In the wheel suspension of an indoor robot, a rocker arm turns 6.5 degrees each way on a 12 mm pin, and this part holds that pin above the robot's floor plate. Measured from the middle of the pin's axis, which lies across the robot, the 6 mm steel plate's top is 29 mm below and can be reached from underneath; the arm runs fore and aft, is 30 mm thick and 32 over its bushes' flanges, reaches 16 above the axis, and lands on 25 mm rubber buffers 60 ahead and behind. The pin brings up to 600 N upwards and a moment of 20 N m that tries to lift one of its ends, the part must return to the same place after service, and 300 are needed a year.

The arm passes under the part and the pin needs support at both ends, so the shape is a fork standing over the arm. It is milled from 30 mm aluminium 6061, its whole outline from one side.

The slot is 32.2 mm wide, 0.2 more than the arm over its flanges. Its roof lies 24 above the axis; the swinging arm's top edge reaches about 18. Roof corners of R5.5 let a 10 mm cutter through.

Each cheek is 11.9 mm thick. The moment puts 20,000/44 = 455 N on one cheek besides its 300 N share: 755/(12 x 11.9) = 5.3 N/mm² in the bore. Both bores are reamed in line.

Four M6 screws from below, 44 mm apart across the robot, hold load and moment with 600/4 + 455/2, about 380 N each on the worse side, in threads 14 mm deep. Two pressed 4 mm dowels bring the block back to its place.

The model, in build123d:

```python
"""Pivot block. The origin is the middle of the pin's axis; x runs along the pin to the robot's left, y up and z forward."""

import math
from build123d import *

SIDES = (1, -1)
LEFT = (1, 0, 0)
STANDING = (Align.CENTER, Align.CENTER, Align.MIN)
HANGING = (Align.CENTER, Align.CENTER, Align.MAX)


def quad(x, y, about=(0, 0)):
    return [(about[0] + a * x, about[1] + b * y) for b in SIDES for a in SIDES]


def pair(x, y=0):
    return [(x, y), (-x, y)]


CORE = {3: 2.5, 4: 3.3, 5: 4.2, 6: 5, 8: 6.8}
RUN_OUT = 4  # drilled depth under a blind thread
LEAD_IN = 0.5  # chamfer on the outer ends of the pin's bores
PLATE_Z = 90
PLATE_T = 6
PLATE_TOP = PLATE_Z + PLATE_T
PIVOT_Z = 125
ARM_FILLET = 10
M6_THREAD = 14
PIVOT_D = 12
BLOCK_W, BLOCK_T, BLOCK_GAP, BLOCK_ROOF, BLOCK_TOP, BLOCK_INSIDE_R = 56, 30, 32.2, 24, 34, 5.5
BLOCK_SCREWS = quad(22, 9)
BLOCK_DOWELS = pair(22)
DOWEL_PRESS = 3.97
DOWEL_DEPTH = 8


def outline(corners, plane=Plane.XY):
    """A polygon through (x, y) or (x, y, corner radius)."""
    with BuildSketch() as sketch:
        Polygon(*[c[:2] for c in corners], align=None)
        for x, y, r in (c for c in corners if len(c) > 2):
            fillet(sketch.vertices().sort_by_distance((x, y, 0))[0], r)
    return plane * sketch.sketch


def holes(points, d, depth=None, plane=Plane.XY):
    """Holes into the plane's face: right through, or to a depth."""
    with Locations(*[plane * Pos(*p) for p in points]):
        Hole(d / 2, depth)


def blind_holes(points, d, depth, plane):
    """Drilled holes that end in the drill's 118 degree point."""
    with Locations(*[plane * Pos(*p, -depth) for p in points]):
        Cylinder(d / 2, depth, align=STANDING, mode=Mode.SUBTRACT)
        Cone(0, d / 2, d / 2 / math.tan(math.radians(59)), align=HANGING, mode=Mode.SUBTRACT)


def tapped_holes(points, m, depth, plane):
    blind_holes(points, CORE[m], depth + RUN_OUT, plane)
    holes(points, m, depth, plane)


def lead_ins(points, d, *planes):
    with Locations(*[plane * Pos(*p) for plane in planes for p in points]):
        Cone(d / 2 - LEAD_IN, d / 2 + LEAD_IN, 2 * LEAD_IN, align=HANGING, mode=Mode.SUBTRACT)


def faces_apart(plane, width):
    return plane.offset(width / 2), plane.reverse().offset(width / 2)


BLOCK_FOOT = PLATE_TOP - PIVOT_Z
BLOCK_FOOT_PLANE = Plane((0, BLOCK_FOOT, 0), (1, 0, 0), (0, -1, 0))
BLOCK_CHEEKS = faces_apart(Plane((0, 0, 0), z_dir=LEFT), BLOCK_W)


def block_profile():
    """A fork that stands over the arm's middle."""
    half = [(BLOCK_GAP / 2, BLOCK_ROOF, BLOCK_INSIDE_R), (BLOCK_GAP / 2, BLOCK_FOOT + 1), (BLOCK_GAP / 2 + 1, BLOCK_FOOT), (BLOCK_W / 2, BLOCK_FOOT), (BLOCK_W / 2, BLOCK_TOP, ARM_FILLET)]
    return outline(half + [(-c[0], *c[1:]) for c in half[::-1]])


with BuildPart() as block:
    extrude(block_profile(), BLOCK_T / 2, both=True)
    holes([(0, 0)], PIVOT_D, plane=Plane.YZ)  # H7
    lead_ins([(0, 0)], PIVOT_D, *BLOCK_CHEEKS)
    tapped_holes(BLOCK_SCREWS, 6, M6_THREAD, BLOCK_FOOT_PLANE)
    blind_holes(BLOCK_DOWELS, DOWEL_PRESS, DOWEL_DEPTH, BLOCK_FOOT_PLANE)

result = block.part
```
